- Carries two air valves at the end of a bag gripper's frame.
- Datum: the frame's end edge (X 0, outward positive), its top face (Z 0) and the gripper's middle line (Y 0, positive to the right as one looks outward).
- Valves: 50 x 84 x 30 mm, upright, about 0.4 kg each, centred at X 55, Z 38.7. Their coils hang below, past the frame's end.
- They stand back to back, the near one's back at Y 14. Two M4 x 70 screws pass through both, at X 38, Z 26.7 and 54.7.
- Frame: M6 threads at X -13 and -39, Y 46. The frame's end is open 52 mm inward from its edge.
- Shaken by fast turns and stops.
- 60 a year.

The valves must hang beyond the frame's end, because their coils reach below its top face. So an upright plate stands on a foot and reaches out past the edge.

One blank of 5 mm 5052-H32 makes both: laser-cut, folded once at 7 mm inside radius and drilled in a jig. The valves clamp the plate between them, so one pair of screws holds both; 30 + 5 + 30 mm leaves 5 mm of an M4 x 70 for the nuts.

The upright is 133 mm long and reaches 84 mm above the frame, just over the valves' tops. The foot is 52 mm wide, the frame's open length, with its two 6.6 mm holes 13 mm from either side. Beyond the frame the lower edge is cut 6 mm higher, clear of the bend.

The part in CadQuery (millimetres):

```python
"""Valve bracket, drawn with its upright lying flat.

X runs inward, with the frame's end at -245; Y is the height above the frame's top face;
Z runs from the brief's Y 19 (Z 0) toward its Y 14 (Z 5).
"""

import math
import cadquery as cq

CLEAR = {3: 3.4, 4: 4.5, 5: 5.5, 6: 6.6, 8: 9, 10: 11, 12: 13.5, 16: 17.5}
SHAFT_Z = 1628
PILLOW_H = 33.3
FRAME_L = 386
FRAME_T = 12
TONGUE_END = -245
FRAME_Z = SHAFT_Z + PILLOW_H
FRAME_TOP = FRAME_Z + FRAME_T
VALVE_X, VALVE_Y, VALVE_Z, VALVE_PLATE_T, VALVE_SCREWS = -300, 14, 1712, 5, [(17, -12), (17, 16)]
VALVE_FEET = [(-232, 46), (-206, 46)]

t, r = VALVE_PLATE_T, 7
c = math.sqrt(0.5)

plate = (
    cq.Workplane("XY")
    .polyline([
        (VALVE_X - 26, t + r + 6),
        (TONGUE_END, t + r + 6),
        (TONGUE_END, t + r),
        (-FRAME_L / 2, t + r),
        (-FRAME_L / 2, 84),
        (VALVE_X - 26, 84),
    ])
    .close()
    .extrude(t)
)

# The bend and the foot, as one section along X
foot = (
    cq.Workplane("YZ", origin=(TONGUE_END, 0, 0))
    .moveTo(t + r, t)
    .threePointArc(((t + r) * (1 - c), -r + (t + r) * c), (0, -r))
    .lineTo(0, -r - 36)
    .lineTo(t, -r - 36)
    .lineTo(t, -r)
    .threePointArc((t + r - r * c, -r + r * c), (t + r, 0))
    .close()
    .extrude(-FRAME_L / 2 - TONGUE_END)
)

valve_holes = (
    cq.Workplane("XY")
    .pushPoints([(VALVE_X + x, VALVE_Z + z - FRAME_TOP) for x, z in VALVE_SCREWS])
    .circle(CLEAR[4] / 2)
    .extrude(t)
)
foot_holes = (
    cq.Workplane("XZ")
    .pushPoints([(x, VALVE_Y + t - y) for x, y in VALVE_FEET])
    .circle(CLEAR[6] / 2)
    .extrude(-t)
)

result = plate.union(foot).cut(valve_holes).cut(foot_holes)
```
